The customer's chamber pipe, stainless, 256 x 3, comes down onto the booster's inlet. Design the piece that is welded to it and bolts to the pump.

Below it lies a 15 mm spacer ring with an ISO-F 250 face: 335 across, recess 261 x 4.5 deep, bore 250, twelve through holes on a 310 circle, the first at 15 degrees. M10 x 50 screws with 2 mm washers pass through both pieces into the casing, where 20 of thread is available; we want at least 12 engaged. The spacer's upper face has no groove, and the seal is a 270 x 5 O-ring.

The joint holds vacuum down to 0.05 Pa against 1 bar. The gas is dry and clean, and the bore should run through without a step. 200 a year.

The pipe decides the material: stainless 304 welds to it directly and needs no paint in the gas path. The flange is cut from plate, turned, drilled and passivated.

A socket of 256.5, 8 deep, takes the 256 pipe with 0.5 of play and holds it square for welding. Its floor steps in to a 250 bore, the same as the pipe's inside, so the gas way runs through evenly.

The screws set the thickness. Of their 50 mm, 2 go to the washer, 15 to the spacer and 19 to this flange, which leaves 14 in the casing.

Underneath, a 260.7 spigot, 4 high, centres the flange in the 261 recess. The O-ring groove has a mean diameter of 275, is 6.6 wide and 3.8 deep, and squeezes the cord 24%. It lies outside the weld socket, so the two do not thin the same section.

The part in FreeCAD (millimetres):

```python
"""Inlet counter flange."""

import math

import FreeCAD as App
import Part
from FreeCAD import Vector

BREAK = 0.5  # x 45 degrees, on the cut edges that a hand meets
ISO250 = {"od": 335, "circle": 310, "recess": 261, "bore": 250, "ring": 275}  # ISO-F 250, 12 x M10
PORT_SCREWS = 12
PORT_START = 15
SPIGOT_H = 4
SPIGOT_PLAY = 0.3
INLET_FLANGE_T = 19
RIM_CHAMFER = 1.5
INLET_FLANGE = (ISO250, INLET_FLANGE_T, ISO250["bore"], 256.5, 8)  # weld socket for a 256 x 3 pipe
GROOVE_W = 6.6
GROOVE_H = 3.8


def turned(profile):
    """A solid of revolution about z, from (diameter, z) corners."""
    points = [Vector(d / 2, 0, z) for d, z in profile]
    face = Part.Face(Part.makePolygon(points + points[:1]))
    return face.revolve(Vector(0, 0, 0), Vector(0, 0, 1), 360)


def port_plate_section(port, thickness, bore, step_d, step_h):
    """A plate on an ISO-F port: spigot and O-ring groove below, a step above."""
    od, spigot, c = port["od"], port["recess"] - SPIGOT_PLAY, RIM_CHAMFER
    inner, outer = port["ring"] - GROOVE_W, port["ring"] + GROOVE_W
    floor, mouth = thickness - step_h, bore + 2 * BREAK
    return [(bore, BREAK - SPIGOT_H), (mouth, -SPIGOT_H), (spigot - 2 * BREAK, -SPIGOT_H), (spigot, BREAK - SPIGOT_H), (spigot, 0),
            (inner, 0), (inner, GROOVE_H), (outer, GROOVE_H), (outer, 0),
            (od - 2 * c, 0), (od, c), (od, thickness - c), (od - 2 * c, thickness),
            (step_d + 2 * BREAK, thickness), (step_d, thickness - BREAK), (step_d, floor), (mouth, floor), (bore, floor - BREAK)]


def port_plate(port, thickness, *sizes):
    plate = turned(port_plate_section(port, thickness, *sizes))
    holes = []
    for i in range(PORT_SCREWS):
        angle = math.radians(PORT_START + i * 360 / PORT_SCREWS)
        x, y = port["circle"] / 2 * math.cos(angle), port["circle"] / 2 * math.sin(angle)
        holes.append(Part.makeCylinder(5.5, thickness + 2, Vector(x, y, -1)))
    return plate.cut(holes)


result = port_plate(*INLET_FLANGE)
Part.show(result)
```
